The robot's battery lives in a folded case, 86 by 230 mm outside and 100 mm high, that has to stay watertight. You design its top, which also carries the controls.

Origin: the case's centre, x across its width, y along its length. A sponge gasket, 6 mm wide, lies on the case's rim and must be squeezed from 4.4 to 3 mm. The long walls have M4 threads at y ±95, 92.5 mm above the bottom. They open into the case, so their screws go in with thread sealant, as do the plug's.

Through the top go a snap-in display (opening 45.4 × 26.4 mm at 11, -92), a rocker switch (13 × 19.3 mm at -26, -92), two M3 plug screws (±9.5, 16) and two grommets for 8 mm holes (±8, -36). The snap-in units suit sheet of about 1.5 mm. A 25 mm strap crosses at y = -60. 200 a year.

The snap-in display and switch settle the thickness, so the lid is 1.5 mm 5052, laser-cut and folded twice into a shallow channel.

Its two rims grip over the long walls, where the threads are. They are 89.8 mm apart outside, which leaves 0.4 mm of play on each side for the folds' tolerance. They reach down 18 mm. Four 4.5 mm holes lie 12 mm below the top face, and with the screws in place the gasket is held at 3 mm. The ends need no rims: the lid stops flush with the case at 230 mm, and the gasket closes it there too.

All openings are cut in the flat blank. Display and switch share one end, the plug and its leads the rest, and the strap's path between them stays free.

The cut edges are brushed before folding and the piece is powder-coated.

The part in build123d (millimetres):

```python
"""Battery lid. Its top face lies on z = 0, which is 104.5 mm above the case's bottom."""

import math
from build123d import *

THIN = 1.5
THICK = 6
SEAM = 0.2  # half the slit between two flanges of one blank
CLEAR = {3: 3.4, 4: 4.5, 5: 5.5, 6: 6.6, 8: 9}
GASKET_T = 3
LID_PLAY = 0.4  # on each side, between a folded box and its lid
BATTERY = (86, 230, 100)
BATTERY_SCREW_Y, BATTERY_PLUG_Y, LEADS_Y, DISPLAY_AT, SWITCH_AT = 95, 16, -36, (11, -92), (-26, -92)
PLUG_HOLES = 19
POLES = 16


def unit(a, b):
    return (Vector(*b) - Vector(*a)).normalized()


def inset(points, offsets):
    """A chain of (x, y) points with each stretch moved to its right by its own offset."""
    lines = []
    for a, b, offset in zip(points, points[1:], offsets):
        way = unit(a, b)
        shift = Vector(way.Y, -way.X) * offset
        lines.append((Vector(*a) + shift, Vector(*b) + shift, way))
    chain = [lines[0][0]]
    for (_, end, u), (start, _, v) in zip(lines, lines[1:]):
        turn = u.cross(v).Z
        chain += [end + u * ((start - end).cross(v).Z / turn)] if abs(turn) > 1e-6 else [end, start]
    return [(p.X, p.Y) for p in (*chain, lines[-1][1])]


def mirrored(half):
    """A whole profile from its +X half."""
    return [(-x, z) for x, z in half[::-1]] + half


def facing(origin, z_dir, x_dir=None):
    return Plane(origin=origin, x_dir=x_dir, z_dir=z_dir).location


def strip(profile, y0, y1):
    """The facets of a strip that follows an (x, z) profile."""
    return {k: [(a[0], y0, a[1]), (b[0], y0, b[1]), (b[0], y1, b[1]), (a[0], y1, a[1])] for k, (a, b) in enumerate(zip(profile, profile[1:]))}


def outline(*corners):
    """A polygon of (x, y) corners; a third number rounds that corner."""
    with BuildSketch() as sketch:
        make_face(Wire.make_polygon([c[:2] for c in corners]).edges())
        for corner in corners:
            if len(corner) > 2:
                fillet(sketch.vertices().sort_by_distance(corner[:2])[0], corner[2])
    return sketch.sketch


def folded(facets, t, bends, inside, r=None, covers=(), seam=SEAM):
    """Sheet of thickness t, folded along the given pairs of facets with the inner radius r.

    A facet lists the corners of the face that looks away from the point inside; a fourth number rounds a corner.
    Where it meets a facet that it isn't bent to, it stops at the inner corner for a weld; those under covers run through.
    """
    r, own = r or t, list(dict.fromkeys(name for pair in bends for name in pair))
    corners = {name: [Vector(*c[:3]) for c in facet] for name, facet in facets.items()}
    ring = lambda name: list(zip(corners[name], [*corners[name][1:], corners[name][0]]))
    winding = {name: sum((a.cross(b) for a, b in ring(name)), Vector()).normalized() for name in facets}

    def shared(a, b, other):
        """The way into the other facet from the edge a-b, if it has that edge too."""
        way = (b - a).normalized()
        for p, q in ring(other):
            low, high = sorted(((p - a).dot(way), (q - a).dot(way)))
            if max((p - a).cross(way).length, (q - a).cross(way).length) < 1e-3 and min(high, (b - a).length) - max(low, 0) > 0.5:
                return winding[other].cross(q - p).normalized()

    normal = {own[0]: winding[own[0]] * math.copysign(1, winding[own[0]].dot(corners[own[0]][0] - Vector(*inside)))}
    offsets, folds = {name: [0] * len(corners[name]) for name in own}, []
    for parent, child in bends:
        for a, b in ring(parent):
            if (onward := shared(a, b, child)) is not None:
                inward = winding[parent].cross(b - a).normalized()
                normal[child] = normal[parent].cross(inward).cross(onward)
                angle, convex = 180 - inward.get_angle(onward), onward.dot(normal[parent]) < 0
                folds.append((parent, child, a, (b - a).normalized(), inward, onward, angle, convex, (r + t * convex) * math.tan(math.radians(angle / 2))))
    for name in own:
        for k, (a, b) in enumerate(ring(name)):
            for other in (other for other in facets if other != name and shared(a, b, other) is not None):
                angle = 180 - winding[name].cross(b - a).get_angle(shared(a, b, other))
                setbacks = [fold[-1] for fold in folds if {name, other} == set(fold[:2])]
                weld = 0 if name in covers and abs(angle - 90) < 1 else t * math.tan(math.radians(angle / 2))
                offsets[name][k] = setbacks[0] if setbacks else weld + seam * (other in own)
    trimmed = {}
    with BuildPart() as sheet:
        for name in own:
            plane = Plane(origin=corners[name][0], z_dir=winding[name])
            flat = [tuple(plane.to_local_coords(c))[:2] for c in corners[name]]
            chain = inset([*flat, *flat[:2]], [-offset for offset in (*offsets[name], offsets[name][0])])[1:-1]
            chain = [p for p, q in zip(chain, [chain[-1], *chain]) if math.dist(p, q) > 1e-6]
            for corner, point in zip(facets[name], flat):
                if len(corner) > 3:
                    k = min(range(len(chain)), key=lambda k: math.dist(chain[k][:2], point))
                    chain[k] = (*chain[k], corner[3])
            trimmed[name] = [plane.from_local_coords(p[:2]) for p in chain]
            extrude(plane * outline(*chain), t, dir=-normal[name])
        for parent, child, a, way, inward, onward, angle, convex, setback in folds:
            spans = [[(p - a).dot(way) for p in trimmed[name] if (p - a - into * setback).cross(way).length < 1e-3] for name, into in ((parent, inward), (child, onward))]
            start, end = (a + inward * setback + way * s for s in (max(map(min, spans)), min(map(max, spans))))
            depth = normal[parent] * t
            axis = Axis(start + normal[parent] * (-r - t if convex else r), inward.cross(normal[parent]) * (1 if convex else -1))
            revolve(Face(Wire.make_polygon([start, end, end - depth, start - depth])), axis, angle)
    return sheet.part


def hole_at(origin, way, d, depth=2 * THICK):
    """A round hole through sheet, square to it."""
    with Locations(facing(origin, way)):
        Cylinder(d / 2, depth, mode=Mode.SUBTRACT)


def grid(x, y):
    return [(i * x / 2, j * y / 2) for i in (-1, 1) for j in (-1, 1)]


X = Vector(1, 0, 0)
BATTERY_RIM = 18
BATTERY_TOP = BATTERY[2] + GASKET_T + THIN
BATTERY_SCREW_Z = BATTERY_TOP - BATTERY_RIM + 6
PLUG_SCREWS = [(s * PLUG_HOLES / 2, BATTERY_PLUG_Y) for s in (-1, 1)]
LEAD_HOLES = [(s * POLES / 2, LEADS_Y) for s in (-1, 1)]

half = BATTERY[0] / 2 + THIN + LID_PLAY
facets = strip(mirrored([(half, 0), (half, -BATTERY_RIM)]), -BATTERY[1] / 2, BATTERY[1] / 2)
with BuildPart() as lid:
    add(folded(facets, THIN, [(1, 0), (1, 2)], (0, 0, -1)))
    for x, y in grid(2 * half, 2 * BATTERY_SCREW_Y):
        hole_at((x, y, BATTERY_SCREW_Z - BATTERY_TOP), X, CLEAR[4])
    with BuildSketch():
        with Locations(DISPLAY_AT):
            Rectangle(45.4, 26.4)
        with Locations(SWITCH_AT):
            Rectangle(13, 19.3)
        with Locations(*PLUG_SCREWS):
            Circle(CLEAR[3] / 2)
        with Locations(*LEAD_HOLES):
            Circle(8 / 2)
    extrude(amount=-THIN, mode=Mode.SUBTRACT)

result = lid.part
```
